When a robot's control fails, its forearm runs into a stop at full speed. Something between the two has to absorb the blow once, and is then thrown away. There is one at each end of the travel, so 3,000 are needed a year.

- Mounting: a flat iron face with an M10 thread, 20 mm deep.
- Contact: a flat face of as-cast aluminium A356, which takes 90 MPa, arrives 50 mm in front of the mounting face. It is parallel to that face and 44 mm across. The part must not reach beyond 40 mm across.
- Energy to absorb: 1.02 kJ.
- It must not fold when the drive merely pushes against it with its peak force of 45 kN.
- Oil and weld dust are about, and temperatures run from 5 to 45 °C.

Rubber of this size can't take 1 kJ, and a damper costs too much for a part that is used once. A thin steel cup that folds does the job, turned from S355 bar in one chucking.

Two limits set the wall. It must stand 45 kN and still fold soon after. A cup 30 mm across with a 1.5 mm wall has 134 mm² of section, which yields at 134 × 345 = 46 kN, since S355 bar of this thickness has only 345 MPa.

A bare wall is too sharp for the forearm. At 45 kN it presses on the aluminium with 45,000 / 134 = 336 MPa, where 90 is allowed, and sinks in when the drive merely pushes. So the cup ends in a rim 4 mm thick, 38 mm across outside and 20 inside. Within its bevel it lies on the aluminium with 761 mm², which makes 45,000 / 761 = 59 MPa. The wall stands near the rim's middle, so it doesn't tip it, and the 4 mm that reach outward bend with 177 MPa, about half of what the steel takes. The price is a bore that widens behind the rim, and 40 mm bar.

Between floor and rim 41 mm of wall are left, which fold down to some 11 mm. Once folding, I expect 35 to 45 kN over 30 mm, so 1.05 to 1.35 kJ. That is close to the demand at the low end and needs a drop test.

The floor is 5 mm thick with an 11 mm hole for an M10 screw. Its head is 16 mm across and goes in through the rim's 20 mm mouth. It ends 15 mm up inside the 50 mm cup, which leaves 31 mm under the rim for the fold.

The part in build123d (millimetres):

```python
"""A3 buffer."""

import math
from build123d import *

LEAD_IN = 0.5
CLEAR = {3: 3.4, 4: 4.5, 5: 5.5, 6: 6.6, 8: 9, 10: 11, 12: 13.5, 16: 17.5}
CUP_D, CUP_WALL, CUP_FLOOR, BUFFER_HIGH = 30, 1.5, 5, 50
CUP_RIM_D, CUP_MOUTH_D, CUP_RIM_FROM = 38, 20, 46  # the rim spreads the load on the forearm's aluminium, and the screw's head passes its mouth


def outline(points, plane=Plane.XY):
    """A face inside corners (u, v) or (u, v, radius)."""
    corners = []
    for before, here, after in zip(points[-1:] + points[:-1], points, points[1:] + points[:1]):
        p = Vector(*here[:2])
        if len(here) == 2:
            corners.append([p])
            continue
        a, b = (Vector(*before[:2]) - p).normalized(), (Vector(*after[:2]) - p).normalized()
        half = math.acos(a.dot(b)) / 2
        reach = here[2] / math.tan(half)
        corners.append([p + a * reach, p + (a + b).normalized() * here[2] * (1 / math.sin(half) - 1), p + b * reach])
    edges = []
    for corner, following in zip(corners, corners[1:] + corners[:1]):
        if len(corner) == 3:
            edges.append(Edge.make_three_point_arc(*corner))
        if (following[0] - corner[-1]).length > 1e-6:
            edges.append(Edge.make_line(corner[-1], following[0]))
    return plane * Face(Wire(edges))


def turn(profile, plane=Plane.XY, mode=Mode.ADD):
    """Revolves a profile (radius, height) about the plane's normal."""
    revolve(outline(profile, Plane(plane.origin, plane.x_dir, -plane.y_dir)), Axis(plane.origin, plane.z_dir), mode=mode)


def stepped(steps, start, side=1):
    """A shaft's outline through (diameter, end) steps with a lead-in on each edge; side -1 gives a bore's."""
    points = []
    for k, (d, end) in enumerate(steps):
        r, edge = d / 2, d / 2 - side * LEAD_IN
        points += [(edge, start), (r, start + LEAD_IN)] if k == 0 or side * (d - steps[k - 1][0]) > 0 else [(r, start)]
        points += [(r, end - LEAD_IN), (edge, end)] if k == len(steps) - 1 or side * (d - steps[k + 1][0]) > 0 else [(r, end)]
        start = end
    return points


def closed(outside, inside=None):
    """The section between an outline and a bore, or the axis."""
    return outside + (inside or [(0, outside[0][1]), (0, outside[-1][1])])[::-1]


CUP = [(CUP_D / 2, 0), *stepped([(CUP_D, CUP_RIM_FROM), (CUP_RIM_D, BUFFER_HIGH)], 0)[2:]], [(CLEAR[10] / 2, 0), (CLEAR[10] / 2, CUP_FLOOR), (CUP_D / 2 - CUP_WALL, CUP_FLOOR), (CUP_D / 2 - CUP_WALL, CUP_RIM_FROM),
                                                                                                   (CUP_MOUTH_D / 2, CUP_RIM_FROM), (CUP_MOUTH_D / 2, BUFFER_HIGH)]

with BuildPart() as cup:
    turn(closed(*CUP))

result = cup.part
```
